- What it does: carries an air-jet deflector under a machine's tool plate, and leads the jets from the deflector's rim out to a flat lower face.
- z = 0 is that lower face, on the axis.
- Tool plate on top: four M4 screws on a 32 mm circle, 6 mm deep.
- Air: central G1/8 stud from above, up to 8 mm long; 0.6 MPa, proof 0.75.
- Deflector from below: 22 mm disc with its underside at z = 0.4. Its lip, 20 to 22 mm across, bears up at z = 2.4 with 520 N. An 8.4 mm neck lets air out at z = 2.5 to 4; above it a G1/8 stem, threaded from z = 4.2 to 8.5.
- Three pads with spigots 2.4 × 1.2 mm, on a 35 mm circle at 6, 126 and 246 degrees.
- Room: 45 mm circle, 19 mm high; mass under 55 g.
- To be told from a silver-coloured sister product at a glance.
- 2,000 a year.

Stud and stem share the axis and the thread size, so one G1/8 thread runs right through from the top to the chamber roof at z = 4.2. With the body 17 mm high, 8.5 mm stays free above the stem and an 8 mm stud seats with 0.5 mm to spare.

Almost everything is round, so it is turned from 6061-T6 bar, then drilled and tapped on the mill, anodised and dyed black. At 40 mm diameter there is 2 mm of wall outside the M4 threads, and the body weighs about 49 g.

The recess roof at z = 2.4 is flat under the lip. From there a 40 degree cone, blended R2 at both ends, brings the jets to the face. The chamber behind the lip is 19 mm wide and 1.8 mm high, just enough for the air from the neck. The pad holes are 2.5 mm wide and 2 mm deep: 0.1 mm of play, and room for glue above the spigot.

The model, in build123d:

```python
"""Black body."""

import math
from collections import namedtuple
from build123d import *

Thread = namedtuple("Thread", "name d pitch drill angle")
M4 = Thread("M4", 4, 0.7, 3.3, 60)  # ISO 261
G1_8 = Thread("G1/8", 9.728, 0.907, 8.8, 55)  # ISO 228-1
TAP_LEAD = 2.5  # pitches of unfinished thread behind a tap's tip
BODY_D = 40
BODY_H = 17
BOLT_CIRCLE = 32
MOUNT_COUNT = 4
MOUNT_ANGLE = 45  # from the body's x axis
MOUNT_THREAD_DEPTH = 6  # of full thread
MOUNT_TAP_DEPTH = MOUNT_THREAD_DEPTH + TAP_LEAD * M4.pitch
MOUNT_DRILL_DEPTH = 9
LAND_D = 24  # roof of the recess, on which the core's lip seats
RECESS_DEPTH = 2.4
CONE_ANGLE = 40  # from the working face
CONE_BLEND = 2  # keeps the jets on the wall
CONE_MOUTH_D = LAND_D + 2 * RECESS_DEPTH / math.tan(math.radians(CONE_ANGLE))
CHAMBER_D = 19
CHAMBER_CORNER = 0.4
LEAD_IN = 0.2  # beyond the major diameter, where the core enters the inlet's thread
DISC_T = 2
PAD_COUNT = 3
PAD_HOLE_DEPTH = 2  # the pad seats by its head, and spare glue has room above it
PAD_HOLE_CHAMFER = 0.3
Version = namedtuple("Version", "edge inlet inlet_mouth_d mount_mouth_d pad_d pad_circle pad_angle "
                                "inlet_free pad_hole_d boss_z hub_h neck_d neck_l bore_d")
BLACK = Version(
    edge=0.4, inlet=G1_8, inlet_mouth_d=10.4, mount_mouth_d=4.2, pad_d=4.5, pad_circle=35, pad_angle=-114,
    inlet_free=8.5, pad_hole_d=2.5, boss_z=4.2, hub_h=DISC_T, neck_d=8.4, neck_l=1.8, bore_d=4,
)


def corners(sketch, *points):
    """The sketch's vertices at these points."""
    return [sketch.vertices().sort_by_distance(point)[0] for point in points]


version = BLACK

rim, top_edge = (BODY_D / 2, 0), (BODY_D / 2, BODY_H)
land, mouth = (LAND_D / 2, RECESS_DEPTH), (CONE_MOUTH_D / 2, 0)
chamber_roof, chamber_edge = (CHAMBER_D / 2, version.boss_z), (CHAMBER_D / 2, RECESS_DEPTH)
with BuildPart() as body:
    with BuildSketch(Plane.XZ) as section:
        Polygon((0, version.boss_z), chamber_roof, chamber_edge, land, mouth, rim, top_edge, (0, BODY_H), align=None)
        fillet(corners(section, land, mouth), CONE_BLEND)
        fillet(corners(section, chamber_roof), CHAMBER_CORNER)
        chamfer(corners(section, rim, top_edge), version.edge)
    revolve(axis=Axis.Z)
    # Inlet: one thread, for the fitting from above and the core from below
    with Locations((0, 0, BODY_H)):
        CounterSinkHole(version.inlet.d / 2, version.inlet_mouth_d / 2, BODY_H - version.boss_z, 90)
    with Locations(Pos(0, 0, version.boss_z) * Rot(180, 0, 0)):
        CounterSinkHole(version.inlet.d / 2, version.inlet.d / 2 + LEAD_IN, BODY_H, 90)
    # Mounting face: 4 x M4 on a 32 mm circle
    with Locations((0, 0, BODY_H)), PolarLocations(BOLT_CIRCLE / 2, MOUNT_COUNT, MOUNT_ANGLE):
        CounterSinkHole(M4.d / 2, version.mount_mouth_d / 2, MOUNT_TAP_DEPTH, 90)
        Hole(M4.drill / 2, MOUNT_DRILL_DEPTH)
    with PolarLocations(version.pad_circle / 2, PAD_COUNT, version.pad_angle), Locations(Rot(180, 0, 0)):
        CounterSinkHole(version.pad_hole_d / 2, version.pad_hole_d / 2 + PAD_HOLE_CHAMFER, PAD_HOLE_DEPTH, 90)

result = body.part
```
